The electronics of an inspection robot sit in a dry cylinder between two end plugs. Design the cylinder's body.

- Water pressure outside: 1.0 MPa (100 m), fresh or salt.
- The plugs' outer lips are 130 mm across and face each other 268 mm apart.
- From its lip, each plug reaches 26 mm in: 125.8 mm diameter for 6.3 mm, a ramp to 9.3 mm, then 122.8 mm.
- Each plug has two O-rings of 3 mm cord, on a 118 mm root, in grooves that start 10.5 and 16.5 mm from the lip.
- Two opposite M3 radial screws lock each plug, 4 mm from the lip.
- An electronics tray 121 mm across slides through.
- Two rubber-lined clamps for 130 mm hold the outside.
- The plugs are pulled for service, so the O-rings must survive repeated fitting.
- 100 a year.

I start from drawn aluminium tube of 130 mm outside diameter with a 4 mm wall. Only the two mouths need machining, on a lathe, and the whole is hard anodised. Even as a very long tube it would buckle only at E/(4(1-v²)) x (t/r)³ = 4.9 MPa, against 1.0 MPa.

The 122 mm bore lets the tray pass with 0.5 mm all round. At each end I bore a seal land of 123 mm. It leaves 2.5 mm for the 3 mm cord, a squeeze of one sixth, and runs 28 mm deep so that it covers both rings.

The lock screws need holes, and a hole's edge cuts an O-ring that is squeezed past it. So the first 6.3 mm open to 126 mm. The rings stand 124 mm across there and pass the 3.4 mm holes with 1 mm to spare. A 4.2 mm ramp then squeezes them. It closes by 1.5 mm on the radius, which is 20°. O-ring handbooks ask for 15 to 20°, and a ramp as short as the plug's 3 mm would stand at 27°, too steep for rings that are fitted again and again. The ramp starts 0.6 mm past the screw holes' edges and ends 10.5 mm deep, where the first ring's groove starts. The plug's own ramp is steeper and ends sooner, so it stays clear. The thin 2 mm mouth lies outside the seals, with water on both sides, so it carries no depth pressure.

The part in OpenSCAD (millimetres):

```openscad
// Hull tube.

$fn = 360;

ENDS = [-1, 1];  // front, rear
CLEAR_3 = 3.4;  // clearance hole
BREAK = 0.5;  // chamfer on turned edges
HULL_D = 130;
HULL_FRONT = -165;
HULL_REAR = 127;
WALL = 4;
SEAL_WALL = 3.5;
MOUTH_WALL = 2;
MOUTH_L = 10.5;
RAMP_L = 4.2;  // the ramp closes at 20 degrees, to spare the O-rings
SEAL_L = 28;
LIP = 12;
LOCK_AT = 4;
eps = 0.1;

function tube_length(front, rear) = rear - front - 2 * LIP;

// The bore at a tube's end: a lead-in, a relief in which the O-rings pass the lock screws' holes with 1 to spare, a ramp, and the seal land.
function tube_mouth(d) = let (r = d / 2) [
    [r - MOUTH_WALL + 0.3, 0],
    [r - MOUTH_WALL, -0.3],
    [r - MOUTH_WALL, RAMP_L - MOUTH_L],
    [r - SEAL_WALL, -MOUTH_L],
    [r - SEAL_WALL, -SEAL_L],
    [r - WALL, -SEAL_L - 1.5]
];

d = HULL_D;
length = tube_length(HULL_FRONT, HULL_REAR);

module tube() {
    mouth = concat([[d / 2, -BREAK], [d / 2 - BREAK, 0]], tube_mouth(d));
    difference() {
        rotate_extrude()
            polygon(concat(
                [for (p = mouth) [p[0], length / 2 + p[1]]],
                [for (i = [len(mouth) - 1 : -1 : 0]) [mouth[i][0], -length / 2 - mouth[i][1]]]
            ));
        for (t = ENDS)
            translate([0, 0, t * (length / 2 - LOCK_AT)])
                rotate([0, 90, 0])
                    cylinder(h = d + 2 * eps, d = CLEAR_3, center = true);
    }
}

tube();
```
